In a small single-acting air cylinder, this piece closes the front of the bore, carries the return spring, stops the piston and centres the jaw frame's bush on the bore. Take the face of the jaw frame, 17 mm thick, that closes the bore as datum: behind it lie a seat of 19 mm diameter and 8.5 mm depth, a lead-in cone at 30° to the axis, then the 18 mm bore; a bush flange of 16.25 mm diameter stands 2 mm into the seat from the frame, and a 5.95 mm rod passes through the middle. The piston's skirt, 12.4 mm inside and 17.6 mm outside, must stop 8.5 mm from the datum, pressing with up to 228 N, while the spring, 12 mm outside and 26 N, then reaches forward from 20 mm and needs at least 16 mm of length. Yearly need: 4,000.

It has to be a stop, a spring seat and a centring ring in 8.5 mm of length. All of that is round, so it is turned from 6061-T6 and anodised.

The outside is 18.9 mm, an easy fit in the 19 mm seat. The frame shuts the plug in, so it needs no thread or circlip. A recess of 16.3 mm diameter and 2.1 mm depth fits over the bush flange and leaves it 0.1 mm of end room. The stop load therefore goes through the rim to the frame: (228 + 26) N on the 46 mm² of it that the frame covers is 5.5 MPa.

From behind, a 12.4 mm pocket takes the spring down to 3.2 mm from the datum. That leaves the spring 16.8 mm and a web of 1.1 mm, which carries only the spring's 26 N. The 6.8 mm hole clears the rod, so the plug doesn't guide it, and lets the spring side breathe.

The part in CadQuery (millimetres):

```python
"""Bore plug. Seats the cylinder's return spring and stops its piston. The frame, on z = 0, shuts it in, and the spring keeps it there."""

import cadquery as cq

EDGE = 0.3                      # broken edges and lead-ins
ROD_CLEAR_D = 6.8
PILOT_D = 16.3
PILOT_DEPTH = 2.1
BLOCK_BORE, BLOCK_STROKE = 18, 15
ROUND_BORE = 16
PISTON_L = {BLOCK_BORE: 17.5, ROUND_BORE: 12}
SPRING_POCKET_D = 12.4
BORE_DEPTH = 41
PLUG_D = 19
PLUG_PLAY = 0.1
PLUG_SEAT = 3.2
BLOCK_HOME = BORE_DEPTH
PLUG_L = BLOCK_HOME - PISTON_L[BLOCK_BORE] - BLOCK_STROKE


def pilot_recess():
    """The room for the guide bush's flange, from z = 0 downward."""
    r = PILOT_D / 2
    return (
        cq.Workplane("XZ")
        .polyline([(0, 0), (r + EDGE, 0), (r, -EDGE), (r, -PILOT_DEPTH), (0, -PILOT_DEPTH)])
        .close()
        .revolve(360, (0, 0), (0, 1))
    )


result = (
    cq.Workplane("XY")
    .circle((PLUG_D - PLUG_PLAY) / 2)
    .extrude(PLUG_L)
    .faces(">Z").edges().chamfer(EDGE)
    .cut(pilot_recess().rotate((0, 0, 0), (1, 0, 0), 180))
    .faces(">Z").workplane(origin=(0, 0, PLUG_L))
    .hole(ROD_CLEAR_D)
    .faces(">Z").workplane(origin=(0, 0, PLUG_L))
    .cskHole(SPRING_POCKET_D, SPRING_POCKET_D + 2 * EDGE, 90, PLUG_L - PLUG_SEAT)
)
```
